- One of two folding blades on a lift rotor of a spraying drone. The rotor turns counter-clockwise seen from above.
- Datum: the blade's own pivot, 49 mm from the rotor's axis.
- Pivot: a 10 mm shoulder screw between two plates 16 mm apart, with a 1 mm plastic washer, 36 mm across, on each face of the root.
- The tip must stay within 660 mm of the rotor's axis; a neighbouring rotor turns beyond it.
- Lift: 185 N per rotor at 1,770 rpm, 288 N at 2,200 rpm.
- The blade folds by hand, about 120° either way.
- Rain, sun, grit and spray.
- We can't lay up composites.
- 8,000 a year.

Without lay-up, moulding is the practical way to a twisted blade, and 8,000 a year pays for the tool. The material is PA6-GF30.

The root is a 40 mm disc, 14 mm thick, which fills the plates' gap with its washers. Its 10.2 mm hole is drilled after moulding. The tip lies 599 mm out, or 648 mm from the rotor's axis.

In hover the air comes down at √(185 / (2 × 1.225 × 1.32)) = 7.6 m/s. At three quarters of the radius that tilts the flow 4.8°; the blade is pitched 10° there, which leaves about 5° to lift with. Pitch peaks at 19° near the root and falls to 7° at the tip. The chord is widest, 103 mm, at 130 mm out.

The shank is 13 mm thick where it leaves the root, too much to mould solid. Flutes about 1.9 mm wide at the mouth core it from above, leaving ribs on an unbroken underside. Root strength needs a spin test.

CAD program (CadQuery, mm):

```python
"""Propeller blade CCW."""

from math import cos, radians, sin, sqrt
import cadquery as cq

LONG_DRAFT = 0.6
BLADE_BOLT_D = 10
BLADE_ROOT_D = 40
BLADE_ROOT_T = 14
BLADE_ROWS = [(8, 35, 0, 0, 0, 13.2), (38, 42, 1, 0, 8, 12.6), (66, 68, 7, 0.5, 18, 10.5), (95, 95, 13, 1, 19, 7.8), (130, 103, 14, 2, 18, 5.7), (200, 97, 12, 3.5, 15.5, 5.3),
              (300, 83, 9, 4, 13, 5), (400, 69, 7, 3, 11, 4.4), (485, 56, 6, 0, 9, 3.8), (540, 46, 8, -4, 8, 3.2), (577, 32, 16, -10, 7, 2.5), (599, 12, 30, -16, 7, 1.8)]
BLADE_CAMBER, BLADE_EDGE = 0.045, 0.9
FLUTE_W, FLUTE_PITCH, FLUTE_FLOOR = 2.2, 5.6, 4
FLUTES = [(-5, 62, 104), (-4, 48, 116), (-3, 0.8, 11), (-3, 28, 126), (-2, 1.2, 131), (-1, 8, 132), (0, 8, 132), (1, 1.2, 131), (2, 0.8, 126), (3, 52, 116)]  # lane, from, to
Z = cq.Vector(0, 0, 1)
SIDES = (-1, 1)


def polar(r, angle):
    return r * cos(radians(angle)), r * sin(radians(angle))


def blade_line(row, face):
    """From leading to trailing edge, along the upper (1) or lower (-1) face or the camber line (0)."""
    x, chord, sweep_back, droop, pitch, thickness = row
    points = []
    for k in range(11):
        u = k * (k + 2) / 120
        swell = 2.6 * (sqrt(u + 0.004) - sqrt(0.004)) * (1 - u) / 0.9
        across = chord * (0.5 - u)
        points.append(cq.Vector(x, across * cos(radians(pitch)) - sweep_back, droop + across * sin(radians(pitch)) + min(pitch / 7, 1) * BLADE_CAMBER * chord * (4 * u * (1 - u) - 0.7)
                                + face * (BLADE_EDGE + (thickness - BLADE_EDGE) * swell) / 2))
    return points


def blade_section(upper, lower):
    faces = [cq.Edge.makeSpline(line, parameters=list(range(11))) for line in (upper, lower[::-1])]
    return cq.Wire.assembleEdges([faces[0], cq.Edge.makeLine(upper[-1], lower[-1]), faces[1], cq.Edge.makeLine(lower[0], upper[0])])


def blade_flutes():
    floors = [[cq.Vector(x, p.y, FLUTE_FLOOR - BLADE_ROOT_T / 2) for p in blade_line(BLADE_ROWS[0], -1)] for x in (0, BLADE_ROOT_D / 2 - 4)]
    floors += [[p + Z * FLUTE_FLOOR for p in blade_line(row, -1)] for row in BLADE_ROWS[1:6]]
    slots = [
        cq.Sketch().push([((a + b) / 2, (lane + 0.5) * FLUTE_PITCH)]).rect(b - a, FLUTE_W).reset().vertices().fillet(1).reset()
        for lane, a, b in FLUTES
    ]
    above_floor = cq.Solid.makeLoft([blade_section([p + Z * 12 for p in floor], floor) for floor in floors])
    return (
        cq.Workplane("XY", origin=(0, 0, 20))
        .placeSketch(*slots)
        .extrude(-28, taper=LONG_DRAFT)
        .intersect(cq.Workplane(obj=above_floor))
    )


def blade_moulding():
    """Turns counter-clockwise, seen from above."""
    half = BLADE_ROOT_T / 2
    root_r = BLADE_ROOT_D / 2
    root = (
        cq.Workplane("XZ")
        .polyline([(0, -half), (0.15 - root_r, -half), (-root_r, 0), (0.15 - root_r, half), (0, half)])
        .close()
        .revolve(360, (0, 0, 0), (0, 1, 0))
        .faces("|Z")
        .edges("%CIRCLE")
        .fillet(0.8)
    )
    gate_pad = cq.Workplane("XY").box(1, 4, 3, centered=(False, True, False)).translate((-root_r, 0, 0))
    blade = cq.Workplane(obj=cq.Solid.makeLoft([blade_section(blade_line(row, 1), blade_line(row, -1)) for row in BLADE_ROWS]))
    blade = blade.union(root).union(gate_pad)

    pockets = []
    for a in (120, 180, 240):
        corners = [polar(7.8, a - 19), polar(17.4, a - 25), polar(17.6, a), polar(17.4, a + 25), polar(7.8, a + 19)]
        pockets.append(cq.Sketch().polygon([*corners, corners[0]]).vertices().fillet(1).reset())
    for s in SIDES:  # cored from both faces
        blade = blade.cut(cq.Workplane("XY", origin=(0, 0, s * half)).placeSketch(*pockets).extrude(-s * 5, taper=2))
    return blade.cut(blade_flutes())


def make_ccw_blade():
    bolt_hole = cq.Workplane("XY").circle((BLADE_BOLT_D + 0.2) / 2).extrude(BLADE_ROOT_T / 2 + 1, both=True)
    return blade_moulding().cut(bolt_hole)


result = make_ccw_blade()
```
